This is the middle roll of a hand-cranked tube bender: it presses on a 38.1 mm steel tube with up to 15 kN and draws it along by friction. It sits on a 19.97 mm shaft between two cheeks 82 mm apart and must take 60 N m from it without slip. The shaft has two flats in line, 8 mm from its axis and 12 mm long, centred 34 mm either side of the roll's middle. The underside of a fixed pin lies 40 mm above the shaft's axis. Users take the roll off to change to another tube, in a dusty workshop. One per machine makes 2,000 a year.

The tube must be cradled, or 15 kN will flatten it. I turn a groove of 19.2 mm radius, slightly over the tube's 19.05 mm, into a 66 mm rim. It is 14 mm deep and leaves a 38 mm root, so 9 mm of steel remains over the 20 mm bore. The rim clears the pin by 7 mm.

The rim is 56 mm wide, which leaves shoulders of about 9.5 mm beside the groove. Hubs of 43 mm diameter bring the length to 80 mm, 1 mm short of each cheek. Each hub has a radial M6 thread 34 mm from the middle, for a screw that clamps on the shaft's flat. This avoids a keyway, and the roll comes off with a hex key.

C45 suits both turning and induction hardening. The rim and groove are hardened against the rubbing tube, and the bore is then ground.

CAD program (OpenSCAD, mm):

```openscad
/* Round die. */

$fn = 192;

CHAMFER = 1;
SHAFT_D = 20;
DIE_D = 66;
DIE_W = 56;
DIE_HUB_D = 43;
DIE_L = 80;
DIE_HUB_R = 1;
GROOVE_R = 19.2;
GROOVE_ROOT = 38;  // for 38.1 mm (1 1/2 in) tube
LOCK_M = 6;
LOCK_Z = (DIE_L + DIE_W) / 4;

bore = SHAFT_D;
grooved = true;

// half section of a bored cylinder, chamfered at all four corners
module ring_section(d, l) {
    ri = bore / 2;
    ro = d / 2;
    z = l / 2;
    c = CHAMFER;
    polygon([
        [ri + c, -z], [ro - c, -z], [ro, -z + c], [ro, z - c],
        [ro - c, z], [ri + c, z], [ri, z - c], [ri, -z + c]
    ]);
}

module roll_section() {
    // the shoulders: rounded at the hub, chamfered at the rim
    offset(r = -DIE_HUB_R) offset(delta = DIE_HUB_R) {
        ring_section(DIE_D, DIE_W);
        // the hub's ends, outside and at the bore
        ring_section(DIE_HUB_D, DIE_L);
    }
}

module roll() {
    rotate_extrude()
        difference() {
            roll_section();
            if (grooved)
                translate([GROOVE_ROOT / 2 + GROOVE_R, 0])
                    circle(r = GROOVE_R);
        }
}

module locks() {
    for (z = [-LOCK_Z, LOCK_Z])
        translate([0, 0, z])
            rotate([0, 90, 0])
                cylinder(d = LOCK_M, h = DIE_D);
}

difference() {
    roll();
    locks();
}
```
